- Sits on a quarter-turn key lock in a car charger. In one position it blocks the plug's lock bolt; 90° away it frees the bolt and presses a switch.
- Datum: the lock's axis; X sideways, Y up, Z = 0 on the housing's skin, positive outward.
- Lock: barrel 16 across, ending at Z -24.5; the plug that turns in it ends at Z -24.8, in a shoulder 12 across on which the cam seats; behind that a 7 mm square, 2.3 mm long, then an M5 stud with washer and nut.
- Bolt: top end 4 wide at Y -16.2, from Z -24 to -19. Free, it must rise 4 mm; blocked, less than 1 mm.
- Switch: plunger along X at Z -22.7. Its tip rests at X -13.5 and must be pressed to -15.5.
- A plug forced in with 100 N lifts the bolt by a 33.5° slope: at most 100 / tan 33.5° = 151 N on the cam.
- 20,000 a year, -30 to 50 °C.

An oblong of 31 × 21 mm meets both positions. Upright, its end stands 15.5 mm below the axis and leaves the bolt 0.7 mm. Level, its flank is at 10.5 mm and leaves 5.7 mm, more than the 4 mm lift. In that position the end also presses the plunger to 15.5 mm.

The bolt and the plunger lie beside the lock's barrel, while the square is behind it. So the cam is a cup: a 2.5 mm plate on the square, with a rim that reaches forward round the barrel to Z -19. The hollow is 17 mm wide for the 16 mm barrel. The rim is 3 mm thick at the ends, where the bolt strikes, and 2 mm at the flanks.

Acetal slides on the plunger without grease, and one moulding forms the hollow and the 7.1 mm square.

The model, in build123d:

```python
"""Key cam."""

from contextlib import contextmanager
from functools import cache
from build123d import *

DRAFT = 1
RIB_DRAFT = 0.6
BOLT_T = 5
BOLT_Z = -21.5
LOCK_END = -24.8
SQUARE = 7
CAM, CAM_T = (31, 21), 2.5
CUT = Mode.SUBTRACT


@contextmanager
def pad(start, end, draft=DRAFT, mode=Mode.ADD, on=Location()):
    """A sketch at Z = start, extruded to Z = end and narrowing by its draft."""
    with BuildSketch(mode=Mode.PRIVATE) as outline:
        yield outline
    body = extrude(outline.sketch, abs(end - start), dir=(0, 0, 1), taper=draft, mode=Mode.PRIVATE)
    add(on * Pos(0, 0, start) * (body if end > start else body.mirror(Plane.XY)), mode=mode)


@cache
def make_key_cam():
    with BuildPart() as cam:  # one end works the key switch, the other blocks the bolt
        with pad(BOLT_Z + BOLT_T / 2, LOCK_END - CAM_T, RIB_DRAFT):
            SlotOverall(*CAM)
        with pad(BOLT_Z + BOLT_T / 2, LOCK_END, mode=CUT):
            SlotOverall(CAM[0] - 6, CAM[1] - 4)
        with pad(LOCK_END, LOCK_END - CAM_T, 0, CUT):
            Rectangle(SQUARE + 0.1, SQUARE + 0.1)
    return cam.part


result = make_key_cam()
```
